A vacuum gripper for cartons needs one part that carries its eight hollow posts and shares the vacuum among them.

Take the centre of the upper joint as datum. Above sits a flat round adapter with a 6 mm vacuum bore in the middle, sealed by an O-ring in the adapter's own groove. It has four M8 threads at (±78, ±33) mm. Below hang the posts, at x ±39 and ±117, y ±38 mm. Each has an 18 mm shoulder, an M10 stud 14 mm long and a 5 mm bore through it. The studs go in with locking compound, which also seals their threads.

The gripper lifts cartons of up to 50 kg and swings them quickly. It rides at the end of a long arm, so keep it light. The yearly number is 1,500.

Flat faces above and below, threads and straight air passages all fit in one drilled bar. I saw it from 6061-T6 flat bar, 280 x 110 x 22 mm, then drill, tap, tumble and anodise it.

The posts screw into M10 threads 14.5 mm deep, which leaves solid metal above them. Four 9 mm holes take the screws up into the adapter.

Vacuum enters through a 6 mm hole in the top and meets a 10.5 mm gallery that runs the length of the bar. It is drilled from both ends, which halves the depth of each hole. Cross holes of 7 mm, drilled from both long sides, join the gallery to the tops of the post threads. There are ten on each side, and four of them reach posts. Taper plugs close every outer end.

The model, in CadQuery:

```python
"""Manifold. The origin is the middle of the lower face, with z up; the brief's datum, the centre of the upper joint, lies at z = 22."""

import cadquery as cq


def grid(us, vs, centre=(0, 0)):
    return [(centre[0] + u, centre[1] + v) for u in us for v in vs]


CENTRE = (0, 0)
PITCH = {3: 0.5, 4: 0.7, 5: 0.8, 6: 1, 8: 1.25, 10: 1.5, 12: 1.75, 16: 2, 24: 3}
CLEAR = {3: 3.4, 4: 4.5, 5: 5.5, 6: 6.6, 8: 9, 10: 11, 12: 13.5, 16: 17.5, 24: 26}
AIR_BORE = 6
MANIFOLD, MANIFOLD_SCREWS = (280, 110, 22), grid((-78, 78), (-33, 33))
PORTS = range(-117, 118, 26)
POSTS = grid((-117, -39, 39, 117), (-38, 38))
STEM_THREAD = 10
SHORT_STUD_L = 14

PORT_POINTS = grid(PORTS, (MANIFOLD[2] / 2 + 3,))
GALLERY_POINT = (0, MANIFOLD[2] / 2 + 1)
POST_DEPTH = SHORT_STUD_L + 0.5
POST_PITCH = PITCH[STEM_THREAD]

manifold = cq.Workplane("XY").box(*MANIFOLD, centered=(True, True, False))

# screws
manifold = manifold.pushPoints(MANIFOLD_SCREWS).circle(CLEAR[8] / 2).cutBlind(MANIFOLD[2])

# posts: the drill goes two pitches past the tap
manifold = (
    manifold
    .pushPoints(POSTS).circle(STEM_THREAD / 2).cutBlind(POST_DEPTH)
    .pushPoints(POSTS).circle((STEM_THREAD - POST_PITCH) / 2).cutBlind(POST_DEPTH + 2 * POST_PITCH)
)

# vacuum
manifold = (
    manifold.copyWorkplane(cq.Workplane("XY", origin=(0, 0, MANIFOLD[2])))
    .pushPoints([CENTRE]).circle(AIR_BORE / 2).cutBlind(-10)
)

# gallery and gallery plugs
manifold = (
    manifold.copyWorkplane(cq.Workplane("YZ", origin=(-MANIFOLD[0] / 2, 0, 0)))
    .pushPoints([GALLERY_POINT]).circle(10.5 / 2).cutBlind(MANIFOLD[0])
    .pushPoints([GALLERY_POINT]).circle(12 / 2).cutBlind(11)
    .copyWorkplane(cq.Workplane("YZ", origin=(MANIFOLD[0] / 2, 0, 0)))
    .pushPoints([GALLERY_POINT]).circle(12 / 2).cutBlind(-11)
)

# ports and port plugs
manifold = (
    manifold.copyWorkplane(cq.Workplane("XZ", origin=(0, MANIFOLD[1] / 2, 0)))
    .pushPoints(PORT_POINTS).circle(7 / 2).cutBlind(MANIFOLD[1])
    .pushPoints(PORT_POINTS).circle(8 / 2).cutBlind(9)
    .copyWorkplane(cq.Workplane("XZ", origin=(0, -MANIFOLD[1] / 2, 0)))
    .pushPoints(PORT_POINTS).circle(8 / 2).cutBlind(-9)
)

result = manifold
```
